This piece joins a robot arm to its upright rail and its lead screw. Zero is the middle of the rail block's front face; f points forward, z up.

- Rail block: 27 mm wide, M3 threads 3.5 mm deep on a 20 mm square. It must square the carriage.
- Lead nut at x -33, f 9: barrel 10.2 mm, flange 22 mm against an underside at z -17, M3 screws on a 16 mm circle.
- Arm beam: root 28 mm wide, top at z -15, M5 screws from below at f 7 and 20. It too must be squared.
- Stops: a 10 mm rubber bumper above, at x -33, f 20, z 21; a 4 mm pin below at x 20, met by the underside.
- A switch flag has M2.5 screws at x 17.8, z 7.5 and 14.5, on the plane f 0. A cable clip has an M4 screw at x 21, z 1.5, in front.
- Worst load: 90 N up or down at f 182, and 78.5 mm to either side, where the gripper stands.
- 400 a year.

Rail, nut and beam meet at right angles and must stay square under a long lever, so the carriage is one block of 6061, 73 x 30 x 38 mm, milled in four set-ups.

Ledges 4 mm deep straddle the rail block in a 27.1 mm slot. A 2 mm register in the underside takes the beam's root. Both square the arm as it is screwed on, without pins.

With 90 N pulling down at f 182, the beam pivots on its rear edge, and the front M5 screw takes 16,400 x 20/(20² + 7²) = 730 N, and the rear one 256 N. The load's 78.5 mm to the side only shifts the pivot along that edge, by 90 x 78.5/(730 + 256 - 90) = 8 mm of the 14 mm there are. The front screw has about 10 mm of thread. The rail block's screws are sunk 13 mm, so 16 mm screws reach 3 mm into its threads and don't bottom.

The nut hangs from below, beside the rail, in a 10.5 mm bore. The upper part of one rear ledge is cut away to seat the flag.

The model, in CadQuery:

```python
"""Arm carriage, drawn where it stands in the robot: y runs to the rear, and z counts from the bench.
The brief's zero lies at (0, 12, 301), so f = 12 - y."""

import cadquery as cq

BLOCK_W = 27
BLOCK_H = 13
BLOCK_ACROSS = 20
LONG_BLOCK = (45.4, 32.4, 20)
BLOCK_SLOT = BLOCK_W + 0.1  # the carriage straddles the rail block, and is pushed with one ledge against it as it is screwed on
NUT_BARREL = 10.2
NUT_FLANGE = 3.5
NUT_CIRCLE = 16
P_CLIP_D = 6
P_CLIP_T = 1.2
P_CLIP_EYE = 8
COLUMN_Y = 25
ARM_BLOCK_Z = 301
SCREW_X = -33
SCREW_Y = 3
CARRIAGE_X = (-45, 28)
CARRIAGE_Y = (-14, COLUMN_Y - BLOCK_H)
CARRIAGE_Z = 284
CARRIAGE_TOP = 322
ARM_Z = 266
ROOT_W = 14
ROOT_TOP = 286


def block(x0, x1, y0, y1, z0, z1):
    return cq.Workplane("XY", origin=(x0, y0, z0)).box(x1 - x0, y1 - y0, z1 - z0, centered=False)


ARM_HOME = (27, COLUMN_Y, 312)
LOOP_END_X, LOOP_END_Z = 32, 302.5

(left, right), (front, rear), back = CARRIAGE_X, CARRIAGE_Y, CARRIAGE_Y[1] + 4

carriage = (
    block(left, right, front, back, CARRIAGE_Z, CARRIAGE_TOP)
    .edges("|Z and <X").fillet(4)
    .edges("|Z and >X and <Y").fillet(2)
    .cut(block(-BLOCK_SLOT / 2, BLOCK_SLOT / 2, rear, back, CARRIAGE_Z, CARRIAGE_TOP))  # squares it to the rail block
    .cut(block(0, right, rear, back, ARM_HOME[2] - 8, CARRIAGE_TOP))  # seat of the flag
    .cut(block(-ROOT_W - 0.05, ROOT_W + 0.05, front, back, CARRIAGE_Z, ROOT_TOP))  # register for the beam
)

# barrel of the nut, with a lead-in, and its screws
nut_plane = cq.Workplane("XY", origin=(SCREW_X, SCREW_Y, CARRIAGE_Z))
carriage = (
    carriage.copyWorkplane(nut_plane)
    .circle((NUT_BARREL + 0.3) / 2).cutBlind(CARRIAGE_TOP - CARRIAGE_Z)
    .edges(cq.selectors.NearestToPointSelector((SCREW_X, SCREW_Y, CARRIAGE_Z))).chamfer(0.3)
    .copyWorkplane(nut_plane)
    .polarArray(NUT_CIRCLE / 2, 0, 360, 4).circle(3 / 2).cutBlind(10 - NUT_FLANGE + 2.5)
)

# screws into the rail block
carriage = (
    carriage.copyWorkplane(cq.Workplane("XZ", origin=(0, front, ARM_BLOCK_Z)))
    .rarray(BLOCK_ACROSS, LONG_BLOCK[2], 2, 2)
    .cboreHole(3.4, 6.2, 13, depth=rear - front)
)

# threads for the beam
carriage = (
    carriage.copyWorkplane(cq.Workplane("XY", origin=(0, 0, ROOT_TOP)))
    .pushPoints([(0, -8), (0, 5)])
    .circle(5 / 2).cutBlind(25 + 5.5 - (ROOT_TOP - ARM_Z) + 2.5)
)

# threads for the flag
carriage = (
    carriage.copyWorkplane(cq.Workplane("XZ", origin=(ARM_HOME[0] - 9.2, rear, ARM_HOME[2])))
    .pushPoints([(0, -3.5), (0, 3.5)])
    .circle(2.5 / 2).cutBlind(6 - 1 + 2.5)
)

# thread for the P-clip
carriage = (
    carriage.copyWorkplane(cq.Workplane("XZ", origin=(LOOP_END_X - P_CLIP_D / 2 - P_CLIP_EYE, front, LOOP_END_Z)))
    .circle(4 / 2).cutBlind(-(10 - 2 * P_CLIP_T + 2.5))
)

result = carriage
```
